Design the carrier for the lowest contact row of a stacked card connector.

- Origin: root of the contact beams, in the contacts' plane; x to the rear. The board is 5.83 below.
- Ten bronze contacts, 0.2 thick and 0.35 wide, 0.6 at the roots, at 0.8 pitch. The row's middle lies 0.2 toward -y from the pocket's. They run back to x = 5.1, turn down, and step 0.5 forward or back between 2.9 and 1.8 over the board. Shoulders 0.8 wide start 1.4 over the board and stand on it.
- Pressing into the board takes 15 N a tail.
- Housing: pocket 9.34 wide, from 0.62 below the contacts' plane, open from x = 0 to 3.4. At x = 3.4 a wall faces the foot. Behind it the hood is 11.65 wide, with side tracks 1.88 to 3.42 over the board and 13.85 across.
- The next carrier passes 0.9 above the contacts' plane, and its foot bears on this one at x = 6.8.
- Pairs should approach 100 ohms. UL 94 V-0, up to 85 °C.
- 400,000 a year.

Ten contacts must keep their pitch from card to board, so PPS-GF40 is moulded round them. It is V-0 and stiff at 85 °C.

The head is 9.3 wide and 1.5 high. Its lower side is 0.3 shallower than the arm's, to fit the pocket, and still leaves 0.5 of plastic under the contacts. Its front edges are chamfered 0.3 to find the pocket.

The foot is 11.61 wide, 0.02 clear a side, and fills the 3.4 between the housing's wall and the next foot. Lugs 13.5 across and 1.5 high run in the tracks. They take the 150 N of seating force at 75 / (2.6 x 1.5) = 19 MPa of shear.

One window across the arm and one across the leg leave the contacts bare on one face and both edges. The mould's combs hold them there, and the air raises the pairs' impedance. The plastic ends 0.5 over the board and so grips 0.9 of each tail's shoulder.

CAD program (CadQuery, mm):

```python
"""Wafer A."""

from math import radians, tan
import cadquery as cq

T = 0.25
STRIP_T = 0.08  # of a spring strip under the cage round the connector
PITCH = 14.25
DEPTH = 63.25
HEIGHT, STANDOFF = 25.5, STRIP_T + T  # of the cage's top and of its floor's underside, over the board
PORT_W, PORT_H = PITCH - T, 8.95  # SFP cage of INF-8074i, 14 x 8.95
FLOOR, ROOF, MID = STANDOFF + T, HEIGHT - T, (STANDOFF + HEIGHT) / 2
FIT = 0.15
SNUG = 0.02
SEPARATOR_H = ROOF - FLOOR - 2 * PORT_H
NOSE_X = 38.4
NOSE_L = 9.2
PORT_L = NOSE_X + NOSE_L  # from the cage's mouth to the front of the housing's wall
LEAD_IN = 0.3
SLOT_UP = 2.8  # its middle over a port's floor, for the SFP card, 2.25 to 3.25 over the module's underside
SLOT_Z = MID - SEPARATOR_H / 2 - SLOT_UP
DRAFT = 0.5
WALL = 1.1
FRONT_WALL = 1.6
SLOPE = tan(radians(DRAFT))
HOUSING_W = PORT_W - FIT
INSIDE_X = PORT_L + FRONT_WALL
WAYS, CONTACT_PITCH, ROW_OFFSET = 10, 0.8, 0.2
CONTACT_T, CONTACT_W, CONTACT_R = 0.2, 0.35, 0.8
ROOT_X, BEAM_FLAT = 45.8, 0.5
ROOT_W = 0.6
TAIL_SHOULDER, TAIL_SHOULDER_H, STAGGER, JOG_Z = 0.8, 1.4, 1.0, (2.9, 1.8)
ARM_H, HEAD_H, WAFER_W, WAFER_UP, FOOT_L, FOOT_H = 1.8, 1.5, 9.3, 0.5, 3.4, 3.4
LUG_H, LUG_SPAN = 1.5, 13.5
HEAD_L, LUG_L, LUG_Z = INSIDE_X - ROOT_X, (FOOT_L + ARM_H) / 2, FOOT_H - LUG_H
ROW_Z = SLOT_Z - ARM_H / 2
LEG_X = HEAD_L + FOOT_L / 2


def bent_section(points, thickness, radius):
    """The section of a bent sheet, from its middle line."""
    points = [cq.Vector(*p) for p in points]
    ways = [(q - p).normalized() for p, q in zip(points, points[1:])]

    def flank(side):
        # The ends of its lines, between which the bends lie
        out = [cq.Vector(-way.y, way.x) * (side * thickness / 2) for way in ways]
        ends = [points[0] + out[0]]
        for i, corner in enumerate(points[1:-1]):
            reach = (radius + thickness / 2) * tan(ways[i].getAngle(ways[i + 1]) / 2)
            ends += [corner - ways[i] * reach + out[i], corner + ways[i + 1] * reach + out[i + 1]]
        return [(p.x, p.y) for p in ends + [points[-1] + out[-1]]]

    there, back = flank(1), flank(-1)[::-1]
    section = cq.Workplane("XZ").moveTo(*there[0])
    for ends in (there, back):
        if ends is back:
            section = section.lineTo(*back[0])
        for i, end in enumerate(ends[1:]):
            section = section.tangentArcPoint(end, relative=False) if i % 2 else section.lineTo(*end)
    return section.close()


def contact_line(tail):
    """The middle line of a contact from its root to its tail's shoulder, about the root of its beam.
    A row runs in one plane down to the foot, where its tails step forward and back alike: all ten are equally long."""
    leg, board = LEG_X, -ROW_Z
    x = leg + (tail - 0.5) * STAGGER
    return [(-BEAM_FLAT, 0), (leg, 0), (leg, board + JOG_Z[0]), (x, board + JOG_Z[1]), (x, board + TAIL_SHOULDER_H)]


def make_contact(tail):
    # The moulded-in part of a contact, with the near (0) or far (1) of the staggered tails
    line = contact_line(tail)
    flank = [(-BEAM_FLAT, ROOT_W), (BEAM_FLAT, ROOT_W), (2 * BEAM_FLAT, CONTACT_W), (DEPTH, CONTACT_W)]
    plan = (
        cq.Workplane("XY")
        .polyline([(x, -w / 2) for x, w in flank] + [(x, w / 2) for x, w in flank[::-1]])
        .close()
        .extrude(HEIGHT, both=True)
    )
    shoulder = (
        cq.Workplane("XY")
        .box(CONTACT_T, TAIL_SHOULDER, TAIL_SHOULDER_H, centered=(True, True, False))
        .translate((line[-1][0], 0, -ROW_Z))
    )
    return bent_section(line, CONTACT_T, CONTACT_R).extrude(ROOT_W / 2, both=True).intersect(plan).union(shoulder)


def contact_y(tail):
    """Where the row's near or far contacts lie across the slot."""
    return [(i - (WAYS - 1) / 2) * CONTACT_PITCH - ROW_OFFSET for i in range(tail, WAYS, 2)]


def leg_front(z):
    """The drafted front face of the wafer's leg, z over the board. Its foot bears on the housing."""
    return LEG_X - FOOT_L / 2 + SLOPE * (ROW_Z - ARM_H / 2 - z), z - ROW_Z


# Moulded round a row of ten contacts, about the roots of their beams
leg, board, skin = LEG_X, -ROW_Z, ARM_H / 2
toe, heel = leg - FOOT_L / 2, leg + FOOT_L / 2
foot = [leg_front(WAFER_UP), (toe + LUG_L, board + WAFER_UP), (toe + LUG_L, board + FOOT_H), leg_front(FOOT_H)]

# Head, arm and leg
side = [
    # The head is shallower on its underside, where the pocket's wall lies
    (0, skin), (0, skin - HEAD_H), (HEAD_L, skin - HEAD_H),
    leg_front(ROW_Z - skin), foot[0], (heel, board + WAFER_UP), (heel, board + FOOT_H),
    # Windows in the leg and the arm, in which the mould's combs hold the contacts
    (leg - CONTACT_T / 2, board + FOOT_H), (leg - CONTACT_T / 2, -skin), (leg + skin, -skin),
    (leg + skin, skin), (leg - skin, skin), (leg - skin, -CONTACT_T / 2), (HEAD_L, -CONTACT_T / 2), (HEAD_L, skin),
]
wafer = (
    cq.Workplane("XZ")
    .polyline(side)
    .close()
    .extrude(WAFER_W / 2, both=True)
    .faces("<X")
    .edges()
    .chamfer(LEAD_IN)
)

# The foot fills the hood's width; its lugs run in the tracks, and take the seating force
wafer = wafer.union(
    cq.Workplane("XZ").polyline(foot).close().extrude(HOUSING_W / 2 - WALL - SNUG, both=True)
)
lug = [leg_front(LUG_Z), (toe + LUG_L, board + LUG_Z), *foot[2:]]
wafer = wafer.union(cq.Workplane("XZ").polyline(lug).close().extrude(LUG_SPAN / 2, both=True))

for tail in (0, 1):
    contact = make_contact(tail)
    for y in contact_y(tail):
        wafer = wafer.cut(contact.translate((0, y, 0)))

result = wafer
```
